Behind this cover lies the battery bay of a self-driving vehicle. It comes off whenever the battery is changed. Heights are from the floor, x from the vehicle's middle, y from its centreline.

- Fixing points: four M5 threads in welded bosses at x = ±250, heights 225 and 360. Their faces are at y = 293.5 and may stray by 0.5 mm.
- Frame posts behind it reach out to y = 270.
- The top plate's underside is at height 388; end covers begin at x = ±273.
- A scanner looks out below; keep everything above height 200.
- The battery, 400 mm long, leaves through the opening, so nothing may brace the cover in between.
- People lean on it; it should not drum or bow.
- One person takes it off from outside.
- Each vehicle has two, so 200 a year.

Between its fixing points the cover spans 500 mm without support. A flat 1.5 mm sheet would be limp there. I fold both long edges inward by 20 mm, which raises the stiffness along the cover about 120 times, from 52 to some 6,300 mm⁴. The folds end at y = 275, so they clear the posts by 5 mm.

DC01 sheet, cut by laser, folds well with an inside radius of 1.5 mm; powder coating follows. The cover is 544 mm long and 186 mm high, which leaves 1 mm to the top plate and to each end cover.

The screw holes are 6.6 mm for M5, since welded bosses stray; the button heads, 9.5 mm across, still cover them. An upright slot of 20 x 84 mm is the grip once the screws are out. Many adults' fingers are 15 mm thick or more, at least 3 mm too much for a slot of 12 mm; 20 mm lets the fingers in but not the whole hand.

The model, in FreeCAD:

```python
"""Side cover. x runs from the vehicle's middle, y is the height above the floor, and z points outward from the cover's outer face."""

import FreeCAD as App
import Part
from FreeCAD import Vector

VEHICLE_H = 396
SHEET = 1.5
BEND_R = 1.5
SIDE_EDGE = 20
TOP_T = 8
HOOD_Z = VEHICLE_H - TOP_T
POST_X = 250
SIDE_X, SEAM = 272, 1  # where the side covers end, and the gap between covers
SLOT_Z = 195
SLOT_H = 12
GRIP_SLOT = (-156, 340, 20, 84)  # x, height above the floor (the slot's middle lies 6 lower), width, height
BOSS_Z = (225, 360)
CLEAR = {2.5: 2.9, 3: 3.4, 4: 4.5, 5: 5.5, 6: 6.6, 8: 9, 12: 13}
SIDE_SCREWS = [Vector(x, z, -SHEET) for x in (-POST_X, POST_X) for z in BOSS_Z]


def channel_section(width, edge):
    """A sheet with both edges folded, about its middle; its outside is y = 0."""
    r = BEND_R + SHEET
    outer = width / 2
    inner = outer - SHEET
    bend = outer - r
    normal = Vector(0, 0, 1)
    right, left = Vector(bend, -r, 0), Vector(-bend, -r, 0)
    return Part.Face(Part.Wire([
        Part.makeLine(Vector(outer, -edge, 0), Vector(outer, -r, 0)),
        Part.makeCircle(r, right, normal, 0, 90),
        Part.makeLine(Vector(bend, 0, 0), Vector(-bend, 0, 0)),
        Part.makeCircle(r, left, normal, 90, 180),
        Part.makeLine(Vector(-outer, -r, 0), Vector(-outer, -edge, 0)),
        Part.makeLine(Vector(-outer, -edge, 0), Vector(-inner, -edge, 0)),
        Part.makeLine(Vector(-inner, -edge, 0), Vector(-inner, -r, 0)),
        Part.makeCircle(BEND_R, left, normal, 90, 180),
        Part.makeLine(Vector(-bend, -SHEET, 0), Vector(bend, -SHEET, 0)),
        Part.makeCircle(BEND_R, right, normal, 0, 90),
        Part.makeLine(Vector(inner, -r, 0), Vector(inner, -edge, 0)),
        Part.makeLine(Vector(inner, -edge, 0), Vector(outer, -edge, 0)),
    ]))


low, high = SLOT_Z + SLOT_H / 2, HOOD_Z - SEAM
section = channel_section(high - low, SIDE_EDGE)
# the section's x runs along y, and its y along z
section.Placement = App.Placement(Vector(-SIDE_X, (low + high) / 2, 0), App.Rotation(Vector(1, 1, 1), 120))
part = section.extrude(Vector(2 * SIDE_X, 0, 0))

x, z, width, height = GRIP_SLOT
grip = Part.makeBox(width, height, SHEET, Vector(x - width / 2, z - 6 - height / 2, -SHEET))
grip = grip.makeFillet(4, [e for e in grip.Edges if e.BoundBox.ZLength > SHEET / 2])
# wide for their M5 screws, as the bosses are welded
holes = [Part.makeCylinder(CLEAR[6] / 2, SHEET, p) for p in SIDE_SCREWS]

result = part.cut([grip] + holes)
Part.show(result)
```
